The right half of a toy dinosaur's tail, which also serves as a beetle's horn. The datum is the gearbox's top rear corner in the middle plane; x runs rearward and y up, in mm.

1. The gearbox's rear face slopes from the datum down and forward at 50 degrees. A C-clip on it, reaching 2.2 either side of the middle plane, takes a 3.0 pin at (-12.0, -18.4). A like clip, which the tail doesn't use, has its seat at (-3.3, -8.1). Each is 6.2 wide and stands 4.4 off the face.
2. As a horn, it sits on a peg 2.4 across at (4.6, -4.9). The peg leaves a wall 4.2 from the middle plane and ends at 6.8. The 3.0 pin then lies on a latch of the gearbox, 5.4 wide, which reaches 3 either side of the middle plane; the middle of its top is at (-11.6, -15.7).
3. The left half has six-sided holes, 1.94 across flats and 3.1 deep, at (-8.7, -20.7), (11, -15) and (28, -16.6). The middle one starts 1.3 from the middle plane.
4. At (11, -15) a strut 2.2 thick swings in the middle plane on a 2 mm pivot. Its hub reaches out to 7.5, with a 4.1 bore beside the strut.
5. The two halves together balance a heavy head: 9 to 12 g.
6. A child refits it at least 20 times.
7. 200,000 a year.

The tail is ballast as well as shape, so I give this ABS shell a 2.5 mm wall, thicker than its strength needs. Only the walls along its root are 1.3. I estimate a little over 5 g for the half, to be weighed.

It is moulded with a straight pull to the side, so every pin and boss points that way. The 3.0 cross pin thickens slightly outward, and a web ties it to the nearest dowel's boss. Three 2 mm dowels enter the left half by 3 mm, where the flats of its holes grip them. The middle one is also the strut's pivot: its boss, 3.9 across at the tip, stops 1.3 from the middle plane, leaves the strut 0.2 and carries its hub.

For the horn, a boss with a six-sided socket, 2.34 across flats, is pressed on the 2.4 peg. It starts at 4.4, clear of the wall, and its floor at 7.0 clears the peg's tip. The root is cut to the gearbox's sloping face, and openings leave room for its clips.

CAD program (FreeCAD, mm):

```python
"""Tail right."""

import math
import FreeCAD as App
import Part
from FreeCAD import Vector

DRAFT = 1  # degrees
FINE_DRAFT = 0.6  # on pegs, bosses and ribs
SHUT_DRAFT = 3  # where steel shuts on steel
WALL = 1.3
CRUSH = 0.06  # by which the flats of a six-sided socket grip a round pin
PLAY = 0.2  # end float and running clearance
BODY_TILT = 35
CASE_TOP = 23.3
REAR_TOP = (13, CASE_TOP)
REAR_BOTTOM = (10.4, -5)
CREST_W = 4.2
DOWEL_BOSS_D = (4.2, 3.4)  # both halves of the tail use the first
DOWEL_D = 2
DOWEL_LENGTH = 3
NOSE_PEG_D = 2.4
FORKS = (8.3, 21.8)  # down the rear face from its top corner; the lower one holds the tail
FORK = (6.2, 4.4, 2.2)  # wide, long, thick in each half
FORK_PIN = (3, 2.7)  # diameter, and how far off the rear face
FORK_CATCH = 0.15  # on each side
TAIL_SECTIONS = [
    ((0.5, 1.2), (-20.5, -19.2), 0.5, 10.2, 12.1, 10.6),
    ((7, -3.2), (-11.5, -27.6), 0.62, 10.3, 12.4, 10.6),
    ((13, -7), (1, -30.2), 0.62, 10.2, 12.5, 10.6),
    ((19.5, -9.8), (15, -28.8), 0.58, 9.9, 12.1, 10.1),
    ((26, -10.1), (27.2, -25.2), 0.58, 9, 10.7, 8.9),
    ((33, -8.7), (36.6, -19.4), 0.6, 7.5, 8.8, 7.4),
    ((40, -5.8), (43.6, -12.7), 0.6, 5.7, 6.5, 5.5),
    ((47, -2.4), (49.1, -4.9), 0.5, 3.6, 3.9, 3.5),
]
TAIL_EDGE = 0.4
TAIL_CREASE = 1.5
TAIL_WALL = 2.5  # along the outside, while the root has WALL; the tail is the head's counterweight
PAST_TAIL = 14  # clear of its widest section
TAIL_LOBE = 3.9  # stands off the rear face
TAIL_NOTCH = (10.8, 3, 4.4, 1.7)  # down the rear face, off it, radius, bevel
TAIL_HEEL = (1.2, 24.5)  # the root slants from so far off the rear face, at the notch, to touch it so far down
TAIL_MOUTH = (9.5, 10.4, 7)  # how far it reaches down the rear face and off it, and its half width
TAIL_SLOT = (13, 20, 1.6)  # the mouth narrows to a slot along the back, for the jaw strut: from and to off the rear face, half width
TAIL_WINDOW = (24.6, 26.2, 1.9)  # in its back: from, to, half width
TAIL_RELIEF = (16.7, 23.3, 3.4)  # in its root, for the gearbox's latch under the horn: from and to down the rear face, half width
HORN_SEAT = (4.6, -4.9)  # as the beetle's horn, the tail is pressed on the nose pegs here
HORN_BOSS_D = 4.6
TAIL_SEAM = [(20.6, -8), (18.4, -20.4), (7.6, -31)]
SEAM = (0.7, 0.3)  # wide, deep
STRUT_PIVOT = (11, -15)  # this dowel lies bare between its bosses, and carries the jaw strut
TAIL_DOWELS = [(-8.7, -20.7), STRUT_PIVOT, (28, -16.6)]
TAIL_TIP_ROOM = ([(39.6, -9.4), (40.6, -10.8), (45.4, -6.9, 0.3), (44.6, -5.9, 0.3)], 2.2)  # outline and depth
TAIL_VENTS = [HORN_SEAT, TAIL_DOWELS[0]]
TAIL_VENT_D = 1
TAIL_VENT_FLOOR = 7
STRUT_THICK = 2.2


def polar(length, angle, origin=(0, 0)):
    return (origin[0] + length * math.cos(math.radians(angle)), origin[1] + length * math.sin(math.radians(angle)))


def lean(height, draft=DRAFT):
    return abs(height) * math.tan(math.radians(draft))


def bearing(a, b):
    return math.degrees(math.atan2(b[1] - a[1], b[0] - a[0]))


REAR_DOWN = bearing(REAR_TOP, REAR_BOTTOM)


def on_rear(down, off):
    """A point of the tail, measured down the gearbox's rear face and off it."""
    return polar(off, REAR_DOWN - BODY_TILT + 90, polar(down, REAR_DOWN - BODY_TILT))


def outline(points, z=0, inset=0):
    """The wire at height z that lies inset inside these points: (x, y) is a sharp corner, (x, y, r) a rounded one."""
    flat = [Vector(p[0], p[1], z) for p in points]
    count = len(flat)
    hand = math.copysign(1, sum(flat[k - 1].cross(flat[k]).z for k in range(count)))
    along = [(flat[k] - flat[k - 1]).normalize() for k in range(count)]
    inward = [Vector(0, 0, hand).cross(a) for a in along]
    flat = [p + (a + b) * (inset / (1 + a.dot(b))) for p, a, b in zip(flat, inward, inward[1:] + inward[:1])]
    corners = []
    for k, p in enumerate(flat):
        before, after = along[k], along[(k + 1) % count]
        if len(points[k]) == 2:
            corners.append((p, None, p))
            continue
        bend = math.atan2(before.cross(after).z, before.dot(after))
        half = abs(bend) / 2
        radius = max(points[k][2] - inset * math.copysign(1, bend * hand), 0.15)
        cut = min(radius * math.tan(half), 0.49 * (p - flat[k - 1]).Length, 0.49 * (flat[(k + 1) % count] - p).Length)
        middle = p + (after - before).normalize() * (cut / math.tan(half) * (1 / math.cos(half) - 1))
        corners.append((p - before * cut, middle, p + after * cut))
    edges = []
    for (start, middle, end), following in zip(corners, corners[1:] + corners[:1]):
        if middle is not None:
            edges.append(Part.Arc(start, middle, end).toShape())
        edges.append(Part.LineSegment(end, following[0]).toShape())
    return Part.Wire(edges)


def skinned(wires, ruled=True):
    return Part.makeLoft(wires, True, ruled, False, 8)


def prism(points, z0, z1, inset=0, draft=DRAFT):
    """An outline drawn from z0 to z1; it narrows by the draft."""
    return skinned([outline(points, z0, inset), outline(points, z1, inset + lean(z1 - z0, draft))])


def spun(section, at):
    """A section of (radius, height) points, revolved about the upright axis at this place. Its seam faces the gearbox."""
    points = [Vector(*polar(r, REAR_DOWN - BODY_TILT - 90, at), z) for r, z in section]
    return Part.Face(Part.makePolygon(points + points[:1])).revolve(Vector(at[0], at[1], 0), Vector(0, 0, 1), 360)


def post(at, d, z0, z1, draft=FINE_DRAFT, bevel=0):
    """A round boss, pin or core that is d across at z0 and narrows toward z1."""
    end, neck = d / 2 - lean(z1 - z0, draft), z1 - math.copysign(bevel, z1 - z0)
    section = [(0, z0), (d / 2, z0), *([(end, neck), (end - bevel, z1)] if bevel else [(end, z1)]), (0, z1)]
    return spun(section, at)


def socket(at, d, mouth, floor, lead=0.3):
    """The room of a hole with a lead-in at its mouth."""
    way = math.copysign(1, floor - mouth)
    section = [(0, mouth - way * 0.1), (d / 2 + lead + 0.1, mouth - way * 0.1), (d / 2, mouth + way * lead), (d / 2, floor), (0, floor)]
    return spun(section, at)


def crush_socket(at, d, mouth, floor):
    """A six-sided hole for a round pin: only its flats yield, so the boss doesn't split."""
    return prism(turned(hexagon(d - CRUSH), 0, at), mouth, floor, draft=0).fuse(socket(at, d - 0.4, mouth, floor, 0.45)).removeSplitter()


def oblong(x0, x1, y0, y1):
    return [(x0, y0), (x1, y0), (x1, y1), (x0, y1)]


def turned(points, angle, at=(0, 0)):
    return [polar(p[1], angle + 90, polar(p[0], angle, at)) for p in points]


def hexagon(across_flats):
    return [polar(across_flats / math.sqrt(3), 60 * k) for k in range(6)]


def tail_loft(count, inset, base):
    """Through so many of the sections, from the level base outward. Its edges are crisp outside and rounded inside."""
    sections = []
    up = Vector(0, 0, 1)
    for top, bottom, crease, upper, middle, lower in TAIL_SECTIONS[:count]:
        depth = math.dist(top, bottom)
        edge = TAIL_EDGE + 1.3 * inset
        points = [(0, base - inset), (depth, base - inset), (depth - lean(lower, 2), lower, edge), (depth * crease, middle, TAIL_CREASE + 2 * inset), (lean(upper, 2), upper, edge)]
        along = Vector(bottom[0] - top[0], bottom[1] - top[1], 0).normalize()
        section = outline(points, 0, inset)
        section.Placement = App.Placement(Vector(top[0], top[1], 0), App.Rotation(along, up, along.cross(up), "XYZ"))
        sections.append(section)
    return skinned(sections, ruled=False)


def tail_body(inset=0):
    """The left half, before its root is cut to the gearbox."""
    return tail_loft(len(TAIL_SECTIONS), inset, -inset)


def tail_room():
    """What lies inside the wall; it stops short of the tip."""
    return tail_loft(len(TAIL_SECTIONS) - 1, TAIL_WALL, -WALL)


def tail_root(inset=0):
    """What is cut from the tail's front: the gearbox's rear face, the round notch and the gap over it."""
    down, off, radius, _ = TAIL_NOTCH
    face = [on_rear(*p) for p in ((-9, -9), (-9, TAIL_LOBE), (down, TAIL_LOBE), (down, TAIL_HEEL[0]), (TAIL_HEEL[1], 0.02), (40, 0.02), (40, -9))]
    notch = [on_rear(down - radius, -2), (*on_rear(down - radius, off + radius), radius - 0.1), (*on_rear(down + radius, off + radius), radius - 0.1), on_rear(down + radius, -2)]
    return [prism(points, -3, PAST_TAIL, -inset + lean(3), -DRAFT) for points in (face, notch)]


def tail_bevel(inset=0):
    """The countersink round the notch."""
    down, off, radius, bevel = TAIL_NOTCH
    side = TAIL_SECTIONS[1][4]
    return post(on_rear(down, off), 2 * (radius + bevel + 1 + inset * math.sqrt(2)), side + 1, side - bevel - 0.8 - inset, 45)


def tail_pin():
    """The cross pin on which the gearbox's lower fork snaps, and draws the tail's root against the rear face."""
    pin_d, off = FORK_PIN
    return post(on_rear(FORKS[1], off), pin_d, 0, PAST_TAIL, -FINE_DRAFT)


def tail_web():
    """It ties that pin to the nearest dowel's boss"""
    pin, boss = on_rear(FORKS[1], FORK_PIN[1]), TAIL_DOWELS[0]
    return prism(turned(oblong(0, math.dist(pin, boss), -WALL, WALL), bearing(pin, boss), pin), PAST_TAIL, FORK[2] + 0.4, draft=FINE_DRAFT)


def horn_boss():
    return post(HORN_SEAT, HORN_BOSS_D, PAST_TAIL, CREST_W + PLAY)


def dowel_gap(at):
    """How far a dowel's boss stands back from the seam."""
    return STRUT_THICK / 2 + PLAY if at == STRUT_PIVOT else 0


def tail_openings():
    """The mouth for the gearbox's upper fork or its crest, the slot that runs on from it, the window in the back,
    and the stepped room in which the lower fork springs open."""
    def box(d0, d1, n0, n1):
        return [on_rear(*corner) for corner in oblong(d0, d1, n0, n1)]

    (down, lip, wide), (narrow_from, narrow_to, narrow) = TAIL_MOUTH, TAIL_SLOT
    half, above = FORK[0] / 2 + FORK_CATCH + 0.3, -8
    funnel = skinned([outline(box(above + 1, 2.5, lip - 1, end), z, lean(z, SHUT_DRAFT)) for end, z in ((narrow_from, 0), (narrow_from, narrow), (lip - 0.1, wide - 0.4))])
    at_fork = [prism(box(FORKS[1] - half, FORKS[1] + half, -1, FORK[1] + PLAY), 0, FORK[2] + 0.1, draft=SHUT_DRAFT), prism(box(*TAIL_RELIEF[:2], -1.2, FORK_PIN[1]), 0, TAIL_RELIEF[2], draft=SHUT_DRAFT)]
    return [prism(box(above, down, 1, lip), 0, wide, draft=SHUT_DRAFT), funnel, prism(box(above, 2, lip, narrow_to), 0, narrow - 0.1, draft=SHUT_DRAFT),
            prism(oblong(*TAIL_WINDOW[:2], -13.5, -8), 0, TAIL_WINDOW[2], draft=SHUT_DRAFT), *at_fork]


def tail_tip_room():
    return prism(TAIL_TIP_ROOM[0], 0, TAIL_TIP_ROOM[1], draft=3)


def tail_half():
    seam = [*TAIL_SEAM, *[(x + SEAM[0], y - SEAM[0] / 2) for x, y in TAIL_SEAM[::-1]]]
    tail = tail_body().cut(tail_root())
    tail = tail.cut(tail_bevel())
    tail = tail.cut(prism(seam, -1, PAST_TAIL, draft=-FINE_DRAFT).cut(tail_body(SEAM[1])))

    # The room and its openings, less what stands in them
    keep = [*tail_root(WALL), tail_bevel(WALL)]
    keep += [*[post(at, DOWEL_BOSS_D[0], PAST_TAIL, dowel_gap(at)) for at in TAIL_DOWELS], tail_web()]
    room = tail_room().cut(keep).multiFuse([*tail_openings(), tail_tip_room()])
    tail = tail.cut(room.cut([horn_boss(), tail_pin()]))

    tail = tail.multiFuse([post(at, DOWEL_D, dowel_gap(at), -dowel_gap(at) - DOWEL_LENGTH, 0, 0.3) for at in TAIL_DOWELS])
    tail = tail.cut(crush_socket(HORN_SEAT, NOSE_PEG_D, CREST_W + PLAY, TAIL_VENT_FLOOR))
    tail = tail.cut([post(at, TAIL_VENT_D, TAIL_VENT_FLOOR, PAST_TAIL, -FINE_DRAFT) for at in TAIL_VENTS])
    return tail.removeSplitter()


part = tail_half()

result = part.mirror(Vector(0, 0, 0), Vector(0, 0, 1))
Part.show(result)
```
